A sliding head needs a metal target for two inductive end switches, range 8 mm, that look down from the beam above it. Measure along from the middle of the head's 40 mm leg, and back from the leg's rear face. The switches sit 48 mm back, their faces 15 mm above two M5 threads that are 24 mm apart in the leg. Over the stroke, one switch passes from 60 to 440 mm along, the other from -36 to 344. Each must see metal all the way, except that the first loses it at 440 and the second at -36. A 28 mm cylinder stands upright at 50 mm along, 8 mm back. Four a year.

The switches must stay covered and open only at the ends, so a broken lead also reads as an end. That asks for a strip from -36 to 440 mm. I cut it 30 mm wide, from 26 to 56 mm back, in 3 mm S235; its top runs 3 mm under the switches.

The strip's front edge clears the cylinder by 4 mm, and by just under 2 mm where it slants out to the tab. Both ends widen into slanted blades, with their points at -61 and 465 mm. That puts the slants at -36 and 440 mm where it counts, 48 mm back, under the switches. With the strip's rear corners at -36 and 440 mm instead, the metal there would run from -41 to 445 mm, and each switch would still be covered at its end of the stroke. The last millimetres are set by sliding the switches in the beam's slot. At the leg the edge is bent down 17 mm as a tab, 81 mm long, with two 5.5 mm holes. The far blade has a bent edge too, which stiffens it.

The long end is held only at the leg. By its own weight it sags about 4 mm, so if it is fitted level the gap there grows to some 7 of the 8 mm. That is too much: a switch of 8 mm range is only sure to see steel up to 81% of it, 6.5 mm, so the first may open before its end. So the paddle is fitted with its far end raised by 4 mm, which brings the gap there back to 3 mm, measured with the end hanging free, and lowers the near end by only 0.3 mm. The holes allow it: 0.5 mm of play over 24 mm tilts the far end by up to 9 mm. The same play can also let it drop, so the gap is to be checked on every one, from the first on. Laser cut, edges brushed, bent, zinc plated.

CAD program (CadQuery, mm):

```python
"""Outer paddle. x runs down from the strip's top, y along from the middle of the leg, z back from the leg's rear face."""

import cadquery as cq

CLEAR = {3: 3.4, 4: 4.5, 5: 5.5, 6: 6.6, 8: 9, 10: 11, 12: 12.5, 16: 17.5}  # clearance holes
BEND_R = {1.5: 2, 3: 4, 5: 6, 6: 8, 8: 10}  # inside radius by thickness

LEG_W = 40
T, W, STRIP, LIP, ROOT, POINT, NEAR = 3, 56, 30, 17, 10, 30, 125
HOLES = [(12, -12), (12, 12)]
Y0, Y1 = -61, 465  # the blades' points, along from the middle of the leg; their slants pass under the switches, 48 back, at -36 and 440


def bent_lip(begin, end):
    """Sheet that lies on z = 0 from x = 0 to the lip's width, with a leg bent up at the left."""
    r = BEND_R[T]
    return (
        cq.Workplane("XZ", origin=(0, begin, 0))
        .moveTo(r + T, 0)
        .lineTo(LIP, 0)
        .lineTo(LIP, T)
        .lineTo(r + T, T)
        .tangentArcPoint((T, r + T), relative=False)
        .lineTo(T, ROOT)
        .lineTo(0, ROOT)
        .lineTo(0, r + T)
        .tangentArcPoint((r + T, 0), relative=False)
        .close()
        .extrude(begin - end)
    )


# A strip with a pointed blade at each end, whose edge is bent down
waist = W - STRIP
lips = [(Y0, LEG_W / 2), (Y1 - NEAR, Y1)]
sheet = (
    cq.Workplane("YZ")
    .polyline([
        (Y0 + POINT, W),
        (Y0, ROOT),
        (lips[0][1], ROOT),
        (lips[0][1] + POINT, waist),
        (lips[1][0] - POINT, waist),
        (lips[1][0], ROOT),
        (Y1, ROOT),
        (Y1 - POINT, W),
    ])
    .close()
    .extrude(T)
)
for begin, end in lips:
    sheet = sheet.union(bent_lip(begin, end))

# their play lets the far end be raised by 4 in fitting, against its sag
bores = cq.Workplane("XY").pushPoints(HOLES).circle(CLEAR[5] / 2).extrude(T)

result = sheet.cut(bores)
```
